A hollow shaft, 30 mm outside, turns inside a robot's elbow and is driven at about 1,850 rpm by this pulley, from an 18-tooth HTD 5M pulley on a 3,000 rpm motor. Measured back from the shaft's 30 × 47 mm ball bearing, the 9 mm belt's track runs from 16 to 26, where the shaft ends, and a 4 mm key lies from 2 to 10; the pulley must also hold the bearing's inner ring without touching the outer one. The bearing's plate is fitted last, so its 47 mm seat has to pass over the pulley; the small pulley guides the belt, torque peaks at 1.3 N m, and 300 are needed a year.

18 × 3,000 / 1,850 gives 29 teeth. They measure 45.01 mm over the tips, so the plate's 47 mm seat passes over them. There are no rims: the other pulley guides the belt, and rims here would stop both the plate and the belt from sliding on.

A 40 mm hub fills the 16 mm between bearing and belt. It is just smaller than the tooth roots at 40.6, so the cutter runs out over it. Its last millimetre is turned down to 34 mm, which presses on the inner ring alone.

The key carries the torque, and two M4 set screws, at 90° and 180° from it, hold the pulley lengthwise. Aluminium, turned from bar, keeps the inertia down, since the motor speeds this piece up with every move.

CAD program (build123d, mm):

```python
"""Hollow pulley. z points back from where the teeth begin, 16 mm behind the bearing."""

import functools
import math
from typing import NamedTuple
from build123d import *

UPRIGHT = Plane.XY
LEAD = 0.5
RAMP = 20
SCREW_PITCH = {2: 0.4, 3: 0.5, 4: 0.7, 5: 0.8, 6: 1, 8: 1.25, 10: 1.5, 12: 1.75, 18: 1}
TAP_DRILL = {2: 1.6, 3: 2.5, 4: 3.3, 5: 4.2, 6: 5, 8: 6.8, 10: 8.5, 12: 10.2}
DRILL_POINT = 140
J4_LEDGE = 20
J4_MOTOR_FACE = 32
J4_JOURNAL = 30
J4_BEARING_WIDE = 9
J4_HUB = 40
KEY = 4
HOLLOW_TEETH = 29
BELT_PITCH = 5
BELT_CORD = 0.57
TOOTH_ROOT, TOOTH_DEEP, TOOTH_FLARE, TOOTH_TIP = 1.6, 2.2, 6, 0.5  # a gap's root radius, depth and flank angle, and the radius of its tips
PULLEY_FACE = 10
BELT_FROM_MOTOR = 13


class Holes(NamedTuple):
    """Like holes at spots of a plane. They start at a station on its normal and run one way (1 or -1)."""
    plane: Plane
    spots: list
    at: float
    way: int
    d: float
    depth: float
    thread: int = 0
    tapped: float = 0
    sink: float = 0
    sunk: float = 0
    reamer: float = 0
    reamed: float = 0
    point: float = DRILL_POINT

    def places(self, down=0.0):
        """One for each hole, so far down it, with z pointing out."""
        return [Plane(self.plane.from_local_coords((u, v, self.at + self.way * down)), self.plane.x_dir, self.plane.z_dir * -self.way).location for u, v in self.spots]


def corners(u, v, about=(0, 0)):
    return [(about[0] + a * u, about[1] + b * v) for a, b in ((1, 1), (-1, 1), (-1, -1), (1, -1))]


def radial(angle, axis=UPRIGHT):
    """A plane whose normal points away from an axis at that angle; its spots are (0, station)."""
    out = axis.x_dir.rotate(Axis((0, 0, 0), axis.z_dir), angle)
    return Plane(axis.origin, axis.z_dir.cross(out), out)


def outline(points):
    """A sketch through corners (u, v), or (u, v, radius) if rounded."""
    with BuildSketch() as sketch:
        Polygon(*[p[:2] for p in points], align=None)
        for u, v, radius in (p for p in points if len(p) > 2):
            fillet(sketch.vertices().sort_by_distance((u, v, 0))[0], radius)
    return sketch.sketch


def oblong(wide, high, radius, at=(0, 0)):
    return outline([(*p, radius) if radius else p for p in corners(wide / 2, high / 2, at)])


def discs(d, spots=((0, 0),)):
    with BuildSketch() as sketch:
        with Locations(*spots):
            Circle(d / 2)
    return sketch.sketch


def pad(sketch, plane, start, end, taper=0.0, mode=Mode.ADD):
    """Extrudes a sketch between two stations."""
    extrude(plane.offset(start).from_local_coords(sketch), abs(end - start), dir=plane.z_dir * math.copysign(1, end - start), taper=taper, mode=mode)


def pocket(sketch, plane, start, end, taper=0.0):
    pad(sketch, plane, start, end, taper, Mode.SUBTRACT)


def spin(profile, plane=UPRIGHT, mode=Mode.ADD):
    """Revolves corners (radius, station) about the plane's normal."""
    side = Plane(plane.origin, plane.x_dir, -plane.y_dir)
    revolve(side.from_local_coords(outline(profile)), Axis(plane.origin, plane.z_dir), mode=mode)


class Turned(NamedTuple):
    """A round piece about z: its outside and its bore as (start, diameter, end, diameter, end, ...), rising."""
    outside: tuple
    inside: tuple = ()
    lead: float = LEAD
    ramp: tuple = ()  # (diameter, z, depth) of the corner that a seal passes

    def profile(self):
        """Corners (radius, z), up the outside and down the bore, with a chamfer on each outer corner."""
        def steps(row):
            return [(row[k] / 2, row[k + side]) for k in range(1, len(row), 2) for side in (-1, 1)]
        points = steps(self.outside) + steps(self.inside or (self.outside[0], 0, self.outside[-1]))[::-1]
        out = []
        for a, b, c in zip(points[-1:] + points, points, points[1:] + points[:1]):
            u, v = Vector(b) - Vector(a), Vector(c) - Vector(b)
            lead = min(self.lead, 0.4 * u.length, 0.4 * v.length) if b[0] and u.cross(v).Z > 0 else 0
            before, after = [self.ramp[2] / (math.tan(math.radians(RAMP)) if side.Y else 1) if self.ramp[:2] == (2 * b[0], b[1]) else lead for side in (u, v)]
            out += [tuple(Vector(b) - u.normalized() * before)[:2], tuple(Vector(b) + v.normalized() * after)[:2]] if before else [b]
        return out


def drill(*sets):
    bits = []
    for h in sets:
        r, above = h.d / 2, 0.5 if h.sunk else 1.5
        steps = [(h.sink / 2, above), (h.sink / 2, -h.sunk), (r, -h.sunk)] if h.sunk else [(r, above)]
        for d, deep in ((h.thread, h.tapped), (h.reamer, h.reamed)):
            steps = [(d / 2, above), (d / 2, -deep), (r, -deep)] if d else steps
        with BuildPart() as bit:
            spin([(0, above), *steps, (r, -h.depth), (0, -h.depth - r / math.tan(math.radians(h.point / 2)))])
        bits += [place * bit.part.solid() for place in h.places()]
    add(bits, mode=Mode.SUBTRACT)


def keyway_top(shaft, key):
    return shaft / 2 + 0.4 * key + 0.3


def keyway(shaft, key, start, end):
    """DIN 6885, toward +x."""
    top = keyway_top(shaft, key)
    pocket(oblong(top, key, 0, (top / 2, 0)), UPRIGHT, start, end)


def set_screw_hole(angle, z, hub, shaft, size):
    """Through a hub's wall into its bore."""
    wall = (hub - shaft) / 2
    return Holes(radial(angle), [(0, z)], hub / 2, -1, TAP_DRILL[size], wall + 1 + 3.5 * SCREW_PITCH[size], size, wall + 2 * SCREW_PITCH[size])


J4_TEETH = J4_MOTOR_FACE + BELT_FROM_MOTOR
J4_BEARING_BACK = J4_LEDGE + J4_BEARING_WIDE


def tips(teeth):
    """A pulley's outside diameter."""
    return round(teeth * BELT_PITCH / math.pi - 2 * BELT_CORD, 2)


HOLLOW_HUB_END = J4_BEARING_BACK - J4_TEETH
HOLLOW_PULLEY = Turned((HOLLOW_HUB_END, J4_JOURNAL + 4, HOLLOW_HUB_END + 1, J4_HUB, 0, tips(HOLLOW_TEETH), PULLEY_FACE), (HOLLOW_HUB_END, J4_JOURNAL, PULLEY_FACE), 0.3)
HOLLOW_PULLEY_SETS = [set_screw_hole(angle, -7, J4_HUB, J4_JOURNAL, 4) for angle in (90, 180)]


@functools.cache
def pulley_section(teeth):
    """HTD 5M, with a gap on +x."""
    flare, root = math.radians(TOOTH_FLARE), tips(teeth) / 2 - TOOTH_DEEP + TOOTH_ROOT
    flank = Vector(root - TOOTH_ROOT * math.sin(flare), TOOTH_ROOT * math.cos(flare))
    mouth = flank + Vector(math.cos(flare), math.sin(flare)) * TOOTH_DEEP
    with BuildSketch() as gap:
        with BuildLine():
            ThreePointArc(flank, (root - TOOTH_ROOT, 0), (flank.X, -flank.Y))
            Polyline(flank, mouth, (mouth.X, -mouth.Y), (flank.X, -flank.Y))
        make_face()
    with BuildSketch() as sketch:
        Circle(tips(teeth) / 2)
        with PolarLocations(0, teeth):
            add(gap.sketch, mode=Mode.SUBTRACT)
        fillet([v for v in sketch.vertices() if math.hypot(v.X, v.Y) > tips(teeth) / 2 - 0.01], TOOTH_TIP)
    return sketch.sketch


def pulley(shape, teeth, key, *holes):
    with BuildPart() as part:
        spin(shape.profile())
        pocket(discs(tips(teeth) + 1) - pulley_section(teeth), UPRIGHT, 0, PULLEY_FACE)
        keyway(shape.inside[1], key, shape.outside[0], shape.outside[-1])
        drill(*holes)
    return part.part


result = pulley(HOLLOW_PULLEY, HOLLOW_TEETH, KEY, *HOLLOW_PULLEY_SETS)
```
